Design the flap over a drive's display and keys. The digits must be readable with it shut, and the USB port usable. Datum: the hinge axis, level, 2.2 mm behind the front face, mid-opening.

The opening is 39.2 mm wide and ends 29.3 mm down. Hinge slots, 2.5 mm wide and open to the rear, reach 21.5 mm left and 20.6 mm right. The flap swings 199 degrees.

Behind it: red digits, 32 x 10 mm, 9.8 mm down; five 4 mm buttons, 7 mm apart, 20.3 mm down, the middle one 0.55 mm left, which stand 0.8 mm in front of the axis; and a USB plug way, 12 x 5 mm, 28.3 mm down and 8 mm left.

A shelf from 1.3 to 7.1 mm right, 5.4 mm deep, has its rear edge 29.25 mm down. It slopes to 29.85 mm down at the front, and the opening's edge is cut down as far over the shelf's width. The lower right corner is notched out to the case's side, 12 mm high. Yearly need: 4000.

Smoked polycarbonate lets red digits shine through and hides the rest, and the V0 grade suits a drive. The flap is one moulding, 38.6 x 29 mm and 2.2 mm thick, flush with the front.

The buttons stand 0.8 mm into the flap's thickness, so a pocket 1 mm deep clears all five. The USB way is cut through at the lower edge, and a cable can stay in with the flap shut. The trunnions are 1.9 mm long on the left and 1.2 mm on the right, as the slots allow.

One arm, 4.5 mm wide and 1.1 mm thick, reaches over the shelf. Its bead drops about 0.4 mm behind the rear edge and lets go over a 45 degree ramp. A finger tab, 1.2 mm thick, fills the front of the notched corner and leaves room for a nail behind it. Tab and catch are at the free edge, where a pull has the longest lever.

The part in CadQuery (millimetres):

```python
"""Display flap. The origin is the middle of the hinge axis; x runs down, y back and z to the right.

FLAP_X, FLAP_Z, SNAP_X, USB_AT and KEYS are places on the drive's front, from the middle of its lower edge.
"""

import cadquery as cq

WIDTH = 88
HEIGHT = 235
SIDE = WIDTH / 2
WALL = 2.2
SHUT_OFF = 3.5  # lean of the edges along which a mould's halves shut on each other
FLAP_X = (2.5, 41.6)
FLAP_Z = 201
FLAP_TAB = (9, 11.5, 1.2)
SNAP_X, SNAP_T, SNAP_BEAD, SNAP_KEEPER = (24, 28.5), 1.1, 0.55, 5.4  # the flap's catch, and how far its keeper reaches behind the wall
KNUCKLE = 2.2
TRUNNION = 2.2
FLAP_AXIS = HEIGHT - WALL - KNUCKLE - 0.3
USB_AT, USB_PORT = (14, 202), (12, 5)
KEY_PITCH = 7
BUTTON_D = 4
BUTTON_OUT = 0.8
KEYS = [(7.5 + KEY_PITCH * k, 210) for k in range(5)]


def leaf(wide, long, ends):
    """A hinged panel about the z axis: it runs toward +x, its face looks toward -y."""
    panel = cq.Workplane("XY").box(wide, KNUCKLE, long, centered=(True, True, True)).translate((wide / 2, -KNUCKLE / 2, 0))
    pin = cq.Workplane("XY", origin=(0, 0, -long / 2 - ends[0])).circle(TRUNNION / 2).extrude(long + sum(ends))
    return cq.Workplane("XY").circle(KNUCKLE).extrude(long / 2, both=True).union(panel).union(pin)


def key_pocket():
    """Room for the keys in the flap's back."""
    depth = BUTTON_OUT + 0.2
    return (
        cq.Workplane("XY")
        .box(BUTTON_D + 2, depth, (len(KEYS) - 1) * KEY_PITCH + BUTTON_D + 1)
        .translate((FLAP_AXIS - KEYS[0][1], -depth / 2, KEYS[2][0] - sum(FLAP_X) / 2))
    )


FLAP_W, FLAP_L = FLAP_AXIS - FLAP_Z - 0.3, FLAP_X[1] - FLAP_X[0] - 0.5
SNAP_SIDES, SNAP_CREST = [x - sum(FLAP_X) / 2 for x in SNAP_X], SNAP_KEEPER - 0.15 + SNAP_BEAD


def flap_catch():
    """An arm at the flap's lower edge: its bead drops behind the keeper, and lets go over a 45 degree ramp."""
    crest, tip = FLAP_W + 0.1 + SNAP_BEAD, SNAP_CREST + 1.4
    sides = (
        cq.Workplane("ZX")
        .center(sum(SNAP_SIDES) / 2, FLAP_W)
        .rect(SNAP_SIDES[1] - SNAP_SIDES[0], 2 * FLAP_W)
        .extrude(2 * tip, taper=SHUT_OFF)
    )
    return (
        cq.Workplane("XY")
        .polyline([
            (FLAP_W - SNAP_T, 0),
            (FLAP_W, 0),
            (FLAP_W + 0.1, SNAP_CREST - SNAP_BEAD),
            (crest, SNAP_CREST),
            (crest, SNAP_CREST + 0.3),
            (FLAP_W, tip),
            (FLAP_W - 0.8, tip),
        ])
        .close()
        .extrude(FLAP_L, both=True)
        .intersect(sides)
    )


wide, long, tip = FLAP_W, FLAP_L, SIDE - 0.2 - sum(FLAP_X) / 2

finger_tab = (
    cq.Workplane("XZ")
    .workplane(offset=KNUCKLE)
    .polyline([(wide - FLAP_TAB[1], long / 2), (wide, long / 2), (wide, tip), (wide - FLAP_TAB[0], tip)])
    .close()
    .extrude(-FLAP_TAB[2])
)
usb_port = (
    cq.Workplane("XZ")
    .center(FLAP_AXIS - USB_AT[1], USB_AT[0] - sum(FLAP_X) / 2)
    .slot2D(*USB_PORT, angle=90)
    .extrude(KNUCKLE, both=True)
)

result = (
    leaf(wide, long, (1.9, 1.2))
    .union(flap_catch())
    .union(finger_tab)
    .cut(usb_port)
    .cut(key_pocket())
)
```
